Low on the back wall inside a nitrogen cabinet, the 230 V inlet and power supply must be shut off from the goods and from hands. Positions are from the middle of four M5 studs on the wall, at 128 to either side and 45 up and down. The inlet is centred 86 left and 20 below, the supply 34 right and level. With their terminals and wires they reach 52 from the wall. A 12 V cable leaves to the right through an M12 gland, and an earth lead must connect to the piece itself. Above, a shelf's underside is at 123; below, the cabinet's floor is at 125; a wall stiffener begins 154 to the left. The store must stay gas-tight around the inlet. The yearly number is 400.

A cover round mains wiring that a hand can touch needs to be earthed metal or extra insulation. Sheet steel is the shop's own trade, so this is a box of 1.2 mm S235, laser cut and folded, with its corners welded.

The box is 236 x 180 and 60 deep. Inside the web that leaves 58.8, nearly 7 more than the terminals and wires need.

Lips 20 wide turn outward on all four sides. They take the studs and give a bead of sealant a broad face on the wall, which keeps gas from reaching the inlet's cut-out. The lips stop at the corners and leave a gap there, nearly 4 wide at the wall, so the bead must turn in to the box and fill it. Over the lips the piece is 276 x 220, so it clears the shelf, the floor and the stiffener.

The stud holes are 7.2, which leaves 1.1 each way for scatter in the folds. The right wall has a 12.4 hole for the gland, at half depth. The bare box would give the earth lead nothing to connect to, so an M5x10 stud is welded to the inside of the web, 46 left of the middle and 55 up. Its tip is 48.8 from the wall and the terminals reach 52, so it stands above the inlet and the supply, not over them. Powder coating comes last, with this earth point masked.

The part in OpenSCAD (millimetres):

```openscad
/*
Cover. It shuts the mains parts off from the store; the bead of sealant round its lips is not drawn.

The web's outside is z = 0 and the back wall is at z = 60; seen from inside the cabinet, x points right and y down.
*/

$fn = 96;

T = 1.2;
RELIEF = 3;
SEAM = 0.2;
STUD_HOLE = 7.2;
COVER_W = 236;
COVER_H = 180;
COVER_D = 60;
COVER_LIP = 20;
COVER_STUDS = [for (x = [-1, 1], z = [-1, 1]) [x * (COVER_W + COVER_LIP) / 2, z * COVER_H / 4]];
EARTH_STUD = [-46, -55];  // M5x10, welded to the inside of the web
EARTH_STUD_D = 5;
EARTH_STUD_L = 10;

inner = T;  // bend radii
outer = 2 * T;
eps = 0.01;

// Points of a quarter bend about c, from angle a to angle b.
function bend(c, r, a, b) =
    let (n = $fn / 4)
    [for (i = [0:n]) let (t = a + (b - a) * i / n) c + r * [cos(t), sin(t)]];

// One wall of a pan, along y, its outside on x = 0.
module pan_wall(length, depth, lip) {
    web_bend = [-outer, outer];
    lip_bend = [inner, depth - outer];
    rotate([90, 0, 0])
        linear_extrude(length - 2 * (T + SEAM), center = true)
            polygon(concat(
                [[-RELIEF, 0]],
                bend(web_bend, outer, -90, 0),
                bend(lip_bend, inner, 180, 90),
                [[lip, depth - T], [lip, depth]],
                bend(lip_bend, outer, 90, 180),
                bend(web_bend, inner, 0, -90),
                [[-RELIEF, T]]
            ));
}

// A pan with its web on z = 0, relieved corners, and a lip turned out from each wall.
module pan(length, width, depth, lip) {
    difference() {
        union() {
            // The web runs to the start of the bends.
            translate([outer - length / 2, outer - width / 2, 0])
                cube([length - 2 * outer, width - 2 * outer, T]);
            for (i = [0:3]) {
                span = i % 2 == 1 ? width : length;
                run = i % 2 == 1 ? length : width;
                rotate([0, 0, 90 * i])
                    translate([span / 2, 0, 0])
                        pan_wall(run, depth, lip);
            }
        }
        // reliefs
        for (x = [-1, 1], y = [-1, 1])
            translate([x * length / 2, y * width / 2, 0])
                cube(2 * RELIEF, center = true);
    }
}

module stud_holes() {
    for (p = COVER_STUDS)
        translate(p)
            cylinder(d = STUD_HOLE, h = COVER_D + T);
}

module side_hole() {
    translate([COVER_W / 2 - T - eps, 0, COVER_D / 2])
        rotate([0, 90, 0])
            cylinder(d = 12.4, h = T + 2 * eps);
}

module earth_stud() {
    translate([EARTH_STUD[0], EARTH_STUD[1], T - eps])
        cylinder(d = EARTH_STUD_D, h = EARTH_STUD_L + eps);
}

difference() {
    pan(COVER_W, COVER_H, COVER_D, COVER_LIP);
    stud_holes();
    side_hole();
}
earth_stud();
```
